Two legs of a machine stand need tying together just under the table top. Datum: middle of that side, at the top's underside, x along the side and y down the slope of the legs' faces, which lean 9°.

The legs are 1.5 mm steel angles with faces 50 mm wide. Their corner lines start at x = ±142 and run outward 0.156 mm for each mm down. This piece lies against the inside of both faces. At each end two M8 carriage bolts with 8.2 mm square necks, 2.6 long, pass through, 25 mm in from the corner line at y = 12 and 36. The necks must not reach through both sheets.

Keep 5 mm clear of the corner lines. A similar piece on the next side shares each corner at the same height, up to the 45° line. Racking puts about 6 N·m on each end. 20,000 a year.

Racking is resisted by the bolt pairs, 24 mm apart, so each bolt takes about 6000 / 24 = 250 N. The brace mainly has to keep the pairs in line.

It is DC01 sheet, blanked, pierced, bent once and powder coated. At 1.5 mm it makes 3.0 with the leg, more than the 2.6 mm neck, so the nuts clamp properly. The upright web reaches 48 mm down. Through both bolt holes the web alone has a section modulus of about 330 mm³, so 6 N·m gives 18 MPa.

A 20 mm flange along the top stiffens the web sideways. It is bent 81°, which brings it level under the table top although the web leans. Its ends are cut at 45° to leave the next side's brace its half of the corner.

The web's ends stop 8 mm from the corner lines and follow their slope. The 9 mm square holes fit the bolt necks.

CAD program (CadQuery, mm):

```python
"""Upper short brace. Here y runs up the slope, against the brief's y, and z inward from the inside of the legs' faces."""

from math import cos, radians, sin, tan
import cadquery as cq

SHEET, BEND_R = 1.5, 1.5
SPLAY = 9
SHORT = 142  # half length of the side under the top
CORNER_R = 3
BRACE_H = 48
BRACE_FLANGE = 20
BOLT_DROPS = (12, 36)
BOLT_IN = 25
BRACE_IN = 8
SQUARE = 9
LEAN = sin(radians(SPLAY))  # how far a leg's corner runs out for each millimetre down its face
BRACE_BEND = 90 - SPLAY


def setback(angle):
    """From the start of a bend to the corner where the two outer faces would meet."""
    return (BEND_R + SHEET) * tan(radians(angle / 2))


top = setback(BRACE_BEND) - SHEET * tan(radians(SPLAY))
upper, lower = (SHORT - BRACE_IN + d * LEAN for d in (top, BRACE_H))
squares = [(i * (SHORT - BOLT_IN + d * LEAN), -d) for d in BOLT_DROPS for i in (-1, 1)]
width = BRACE_FLANGE - setback(BRACE_BEND)

web = (
    cq.Workplane("XY")
    .polyline([(-upper, -top), (upper, -top), (lower, -BRACE_H), (-lower, -BRACE_H)])
    .close()
    .extrude(SHEET)
    .edges("|Z")
    .edges("<Y")
    .fillet(CORNER_R)
)
square_holes = (
    cq.Workplane("XY")
    .pushPoints(squares)
    .rect(SQUARE, SQUARE)
    .extrude(SHEET)
    .edges("|Z")
    .fillet(SHEET / 2)
)

hinge = SHEET + BEND_R
bend = (
    cq.Workplane("XZ", origin=(-upper, -top, 0))
    .rect(2 * upper, SHEET, centered=False)
    .revolve(BRACE_BEND, (0, hinge), (1, hinge))
)

turn = radians(BRACE_BEND)
shelf = cq.Plane(
    origin=(-upper, -top + hinge * sin(turn), hinge - hinge * cos(turn)),
    xDir=(1, 0, 0),
    normal=(0, -sin(turn), cos(turn)),
)
flange = (
    cq.Workplane(shelf)
    .polyline([(0, 0), (width, width), (2 * upper - width, width), (2 * upper, 0)])
    .close()
    .extrude(SHEET)
    .edges(cq.selectors.ParallelDirSelector(shelf.zDir))
    .edges(">Z")
    .fillet(CORNER_R)
)

result = web.cut(square_holes).union(bend).union(flange)
```
